The cap sought here joins a motor's shaft to the magnet ring that spins round its stator, at up to 50,000 rpm and 6.4 mN m. Taking the ring's upper face as datum, the steel ring has a 12.3 mm bore and 13.5 mm outside diameter; twelve magnets, 1.95 mm wide and evenly spaced, start 0.4 mm below the datum against the ring's bore; the stator is 11 mm across and reaches to 0.7 mm below the datum, its coils to 0.15 mm below it, a 1.7 mm washer bears on the cap from below at 0.2 mm above it, and a propeller rests on the cap at 2.3 mm above it. The shaft measures 0.987 to 0.992 mm, the coils need cooling air, and 120,000 caps are made a year.

Aluminium keeps the rotor light and doesn't short-circuit the magnets. The spigot and recess are turned, and the bore drilled small and broached to size, in one chucking, so the ring runs true to the shaft.

The bore is sized to 0.975 mm (+0.007/0), which makes it 0.005 to 0.017 mm tight over 2 mm. Even the loosest pair brings the aluminium at the bore to its yield point, which takes about 120 MPa of pressure; with a friction of 0.1 over 6.2 mm² that holds 74 N, against the 13 N that full torque needs at the shaft's surface.

A spigot of 12.26 mm centres the ring. Below it, milled teeth leave twelve slots 2 mm wide and 0.5 mm deep, which space the magnets without a separate jig.

The top is 1 mm thick, with nine windows between 0.7 mm spokes for air. A 3 mm boss carries the propeller clear of the top.

CAD program (FreeCAD, mm):

```python
"""Bell cap. z = 0 is the shoulder that sits on the flux ring."""

import math

import FreeCAD as App
import Part
from FreeCAD import Vector

SEAT_Z = 8
SEAT_T = 1.4
BOSS_Z = 17
SHAFT_D = 1
GROUND_D = SHAFT_D - 0.01
MOTOR_Z = SEAT_Z + SEAT_T
LEAD_IN = 0.1
BELL_D, RING_Z, RING_H = 13.5, 2.2, 3.1
RING_BORE = 12.3  # a wall of 0.6 carries the magnets' flux below the steel's knee
POLES = 12
GLUE = 0.02
COMB_H, COMB_SLOT = 0.5, 2  # teeth on the cap's spigot space the magnets
CAP_Z = RING_Z + RING_H
CAP_RECESS_D, SPIGOT_H, CAP_UNDER, CAP_T, CAP_CHAMFER, CAP_BOSS_D = 11.6, 0.4, 0.2, 1, 0.5, 3
CAP_BORE = GROUND_D - 0.015
CAP_BOSS_TOP = BOSS_Z - MOTOR_Z - CAP_Z
VENTS, VENT_IN, VENT_OUT, VENT_SPOKE, VENT_R = 9, 3, 5.7, 0.7, 0.55


def vent_outline():
    """One of the bell's windows, on the x axis."""
    def corner(radius, side):
        angle = side * (math.pi / VENTS - math.asin(VENT_SPOKE / 2 / radius))
        return Vector(radius * math.cos(angle), radius * math.sin(angle), 0)

    in_low, in_high = corner(VENT_IN, -1), corner(VENT_IN, 1)
    out_low, out_high = corner(VENT_OUT, -1), corner(VENT_OUT, 1)
    return Part.Face(Part.Wire([
        Part.LineSegment(in_low, out_low).toShape(),
        Part.Arc(out_low, Vector(VENT_OUT, 0, 0), out_high).toShape(),
        Part.LineSegment(out_high, in_high).toShape(),
        Part.Arc(in_high, Vector(VENT_IN, 0, 0), in_low).toShape(),
    ]))


top, foot = CAP_UNDER + CAP_T, SPIGOT_H + COMB_H
vent = vent_outline().extrude(Vector(0, 0, top))
vent = vent.makeFillet(VENT_R, [e for e in vent.Edges if e.BoundBox.ZLength > top / 2])

section = [
    (CAP_BORE / 2 + LEAD_IN, CAP_UNDER),
    (CAP_RECESS_D / 2, CAP_UNDER),
    (CAP_RECESS_D / 2, -foot),
    (RING_BORE / 2 - GLUE - LEAD_IN, -foot),
    (RING_BORE / 2 - GLUE, -foot + LEAD_IN),
    (RING_BORE / 2 - GLUE, 0),
    (BELL_D / 2, 0),
    (BELL_D / 2, top - CAP_CHAMFER),
    (BELL_D / 2 - CAP_CHAMFER, top),
    (CAP_BOSS_D / 2, top),
    (CAP_BOSS_D / 2, CAP_BOSS_TOP),
    (CAP_BORE / 2, CAP_BOSS_TOP),
    (CAP_BORE / 2, CAP_UNDER + LEAD_IN),
]
points = [Vector(x, 0, z) for x, z in section]
cap = Part.Face(Part.makePolygon(points + points[:1])).revolve(Vector(0, 0, 0), Vector(0, 0, 1), 360)

slot = Part.makeBox(COMB_SLOT, COMB_SLOT, COMB_H,
                    Vector(CAP_RECESS_D / 2 - COMB_SLOT / 2, -COMB_SLOT / 2, -foot))
for shape, count in ((vent, VENTS), (slot, POLES)):
    for i in range(count):
        cap = cap.cut(shape.rotated(Vector(0, 0, 0), Vector(0, 0, 1), i * 360 / count))

result = cap.removeSplitter()
Part.show(result)
```
